Your part guides the wick of a small oil lamp from the burner up to the flame. The wick is flat woven cotton, 8 x 1.5 mm, and must slide freely.

Heights are from the underside of the burner's floor, which is 1.5 mm thick and will be slotted to fit you. Oil-tightness there matters little, but the joint must hold; it stays near 70 °C. A thin cap at 23 mm will also be cut to your outline. The flame should start at about 32 mm.

A spindle lies crosswise at 18 mm, 3.55 mm in front of the wick's middle plane. It carries two toothed wheels, 7 mm in diameter and 0.8 mm thick, centred 1.9 mm either side of the middle. They must reach 0.7 mm into the wick and have something firm to press it against. We make 30,000 lamps a year.

A flat tube folded from 0.3 mm brass does the job: brass solders easily into the burner's floor and does not rust in oil. It is stamped in a progressive die and folded round a mandrel.

Inside it measures 8.3 x 1.8 mm, which gives the wick 0.3 mm of play each way. It is 30 mm long, so about 2 mm of wick stands out where the flame begins.

The wheels enter through a window in the front wall, 5.2 mm wide and 6 mm high, centred at 18 mm. Their outer faces are 4.6 mm apart, so 0.3 mm is free on each side. At the tube's outer face each wheel is 5.2 mm high, so it clears above and below too. The window is punched while the strip is flat.

The back wall is whole except for the seam, a butt joint with 0.1 mm of gap. It runs up the middle, between the two wheels, so each wheel presses the wick against solid metal.

The part in OpenSCAD (millimetres):

```openscad
// Wick tube.

$fn = 96;

PLATE = 0.8;
SOLDER_GAP = 0.05;
TANK_H = 25;
NECK_H = 5.2;
WASHER_T = 1;
SQUEEZE = 0.2;
PLUG_L = 10.8;
WICK_W = 8;
WICK_T = 1.5;
WICK_PLAY = 0.3;
TUBE_T = 0.3;
TUBE_L = 30;
WINDOW = [5.2, 6];
SPINDLE_Z = 39;
NECK_Z = TANK_H + PLATE;
BURNER_Z = NECK_Z + NECK_H + WASHER_T - SQUEEZE;
TUBE_W = WICK_W + WICK_PLAY + 2 * TUBE_T;
TUBE_D = WICK_T + WICK_PLAY + 2 * TUBE_T;

module slot(length, width) {
    hull()
        for (side = [-1, 1])
            translate([0, side * (length - width) / 2])
                circle(d = width);
}

module seam() {
    translate([-TUBE_D, -SOLDER_GAP])
        square([TUBE_D, 2 * SOLDER_GAP]);
}

module tube() {
    linear_extrude(TUBE_L)
        difference() {
            slot(TUBE_W, TUBE_D);
            slot(TUBE_W - 2 * TUBE_T, TUBE_D - 2 * TUBE_T);
            seam();
        }
}

module window() {
    translate([0, 0, SPINDLE_Z - BURNER_Z + PLUG_L])
        rotate([90, 0, 90])
            linear_extrude(TUBE_D)
                offset(r = TUBE_T)
                    offset(delta = -TUBE_T)
                        square(WINDOW, center = true);
}

difference() {
    tube();
    window();
}
```
